A vacuum robot's brush roller is driven from one end through two gear stages, and their housing bolts to the flat end face of the roller's tunnel. With the roller axis on that face as datum (x rearward, z up, depth outward), a 10 x 19 x 5 mm ball bearing carries the output gear, which has 24 teeth of module 0.8; an intermediate gear runs on a 3 mm pin at (-10.7, 10.7), its 48-tooth wheel of 39.5 mm lying 13 to 16.9 mm deep; and the motor, a 27.7 mm can with a 10 mm pilot, two M2.5 holes 16 mm apart and 7.6 mm of shaft, lies on the tunnel's side at (-27.7, 27.7). The tunnel offers 2.9 mm screw holes at (-25.5, 2.7) and (-3.5, 26), a wheel-well wall stands 23.6 mm out and a cover must fit before it, and a jammed roller reaches 0.2 N m; dusty air, 50,000 a year.

The awkward point is the motor's reach. With its face on the tunnel side of a flat wall, a 7.6 mm shaft would end well short of a wheel that starts 13 mm out. The case therefore has a well, 28.4 mm wide and 9.5 mm deep, that takes the motor's front and carries the pinion into the wheel's plane.

It is one ABS moulding, 17.6 mm deep, which leaves 6 mm before the wheel-well wall for a cover. The floor is 2 mm thick.

- The bearing sits in a 23 mm boss with an 18.95 mm bore, against a shoulder round a 16.6 mm opening. The bore flares at its mouth to guide the bearing in.
- The intermediate pin is pressed 6 mm deep. A web joins its boss to the bearing's, because the output mesh loads both, in opposite directions, with 0.2 / (0.0096 x cos 20°) = 22 N.
- Two holes in the floor take the screws to the tunnel, and three ears on the rim take the cover's screws.

The part in CadQuery (millimetres):

```python
"""Roller gear case, in the robot's coordinates: the brief's datum is at (38, -78, 18.5), and outward is -y."""

import math
import cadquery as cq

WALL, THIN = 2.2, 1.8
DRAFT = 0.6
SMALL_PILOT = 1.7
LARGE_HOLE = 3.2
SKIRT = 19
DECK = SKIRT + WALL
ROLLER_STAGE_1, ROLLER_STAGE_2 = (0.8, 12, 48), (0.8, 14, 24)
CASE_WALL = 2
PRESS, LEAD_IN = 0.05, 0.3  # the bearing's press fit, and the chamfer of the pin's hole


def centres(stage):
    return stage[0] * (stage[1] + stage[2]) / 2


def toward(point, distance, angle):
    return point[0] + distance * math.cos(math.radians(angle)), point[1] + distance * math.sin(math.radians(angle))


def train(output, stages, angles):
    """The axes of a gear train, from the output back to the motor."""
    axes = [output]
    for stage, angle in zip(stages, angles):
        axes.append(toward(axes[-1], centres(stage), angle))
    return axes


ROLLER_R = 19.7
ROLLER_PRESS = 1.2
ROLLER = (38, ROLLER_R - ROLLER_PRESS)
TUNNEL_Y = (-76, 79)
ROLLER_STAGES, ROLLER_ANGLES = (ROLLER_STAGE_2, ROLLER_STAGE_1), (135, 135)
ROLLER_AXES = train(ROLLER, ROLLER_STAGES, ROLLER_ANGLES)
ROLLER_MOTOR = ROLLER_AXES[2]
ROLLER_MOTOR_HOLES = 16
ROLLER_MOTOR_Y = -87.5
ROLLER_ROOM = (11.2, 20.5, 14.3)
DRIVE_Y, DRIVE_COVER_Y = TUNNEL_Y[0] - 2, -95.6
DRIVE_SCREWS, DRIVE_COVER_SCREWS = [(12.5, DECK), (34.5, 44.5)], [(-0.5, 31), (33, 54.5), (49.5, 37)]


def discs(d, points, start, end, draft=DRAFT):
    """Discs extruded along y from start, where they have their size, to end; they narrow by the draft."""
    return cq.Workplane("XZ", origin=(0, start, 0)).pushPoints(points).circle(d / 2).extrude(start - end, taper=draft)


def taut_line(points, radii, y):
    """A taut line round circles."""
    circles, ring = list(zip(points, radii)), []
    for angle in range(360):
        outer = max(circles, key=lambda c: c[0][0] * math.cos(math.radians(angle)) + c[0][1] * math.sin(math.radians(angle)) + c[1])
        if not ring or ring[-1] != outer:
            ring.append(outer)
    ring = ring[:-1] if ring[0] == ring[-1] else ring
    leaves = [math.degrees(math.atan2(q[1] - p[1], q[0] - p[0]) - math.acos((r - s) / math.dist(p, q))) for (p, r), (q, s) in zip(ring, ring[1:] + ring[:1])]
    line = cq.Workplane("XZ", origin=(0, y, 0))
    for i, ((centre, r), come, go) in enumerate(zip(ring, leaves[-1:] + leaves, leaves)):
        start = toward(centre, r, come)
        line = line.lineTo(*start) if i else line.moveTo(*start)
        line = line.threePointArc(toward(centre, r, come + (go - come) % 360 / 2), toward(centre, r, go))
    return line.close().val()


def hull(points, radii, start, end, draft=DRAFT):
    """The hull of circles along y, with its size at start; it narrows by the draft."""
    narrowing = abs(end - start) * math.tan(math.radians(draft))
    sections = [taut_line(points, radii, start), taut_line(points, [r - narrowing for r in radii], end)]
    return cq.Workplane(obj=cq.Solid.makeLoft(sections, True))


def motor_screws(centre, pitch, angle):
    return [toward(centre, pitch / 2, angle + turn) for turn in (0, 180)]


def drive_shape(grow, start, end, draft=DRAFT):
    return hull(ROLLER_AXES, [r + grow for r in ROLLER_ROOM], start, end, draft)


ROLLER_MOTOR_TURN = ROLLER_ANGLES[1] - 90


def make_roller_gear_case():
    """The motor sits in a well, so that its pinion reaches the outer gear."""
    floor, motor, idler = DRIVE_Y - CASE_WALL, [ROLLER_MOTOR], [ROLLER_AXES[1]]
    case = drive_shape(THIN + 0.1, DRIVE_Y, DRIVE_COVER_Y, 0.7)
    for at in DRIVE_COVER_SCREWS:
        case = case.union(hull([at, *idler], [2.6, 2.6], DRIVE_Y, DRIVE_COVER_Y, 0.7))
    case = case.cut(drive_shape(0, DRIVE_COVER_Y, floor))

    case = (
        case.union(discs(31.6, motor, floor, ROLLER_MOTOR_Y - 2))
        .cut(discs(28.4, motor, DRIVE_Y, ROLLER_MOTOR_Y))
        .cut(discs(10.1, motor, ROLLER_MOTOR_Y, DRIVE_COVER_Y, 0))
        .cut(discs(2.8, motor_screws(ROLLER_MOTOR, ROLLER_MOTOR_HOLES, ROLLER_MOTOR_TURN), ROLLER_MOTOR_Y, DRIVE_COVER_Y, 0))
    )

    case = (
        case.union(discs(23, [ROLLER], floor, floor - 5))
        .union(hull([ROLLER, *idler], [3.5, 3.5], floor, floor - 5))
        .cut(discs(19 - PRESS, [ROLLER], floor, floor - 5, 0))  # 6800 bearing
        .cut(discs(19 - PRESS, [ROLLER], floor - 3, floor - 5, -6))
        .cut(discs(16.6, [ROLLER], floor, DRIVE_Y, 3))
    )

    # The idler pin's hole, with its lead-in
    case = (
        case.cut(discs(2.96, idler, floor - 5, DRIVE_Y - 1, 0))
        .cut(discs(2.96 + 2 * LEAD_IN, idler, floor - 5, floor - 5 + LEAD_IN, 45))
    )

    # Screw holes, and cored holes for thread-forming screws
    return (
        case.cut(discs(LARGE_HOLE, DRIVE_SCREWS, DRIVE_Y, floor, 0))
        .cut(discs(SMALL_PILOT + 0.1, DRIVE_COVER_SCREWS, DRIVE_COVER_Y, DRIVE_COVER_Y + 9))
    )


result = make_roller_gear_case()
```
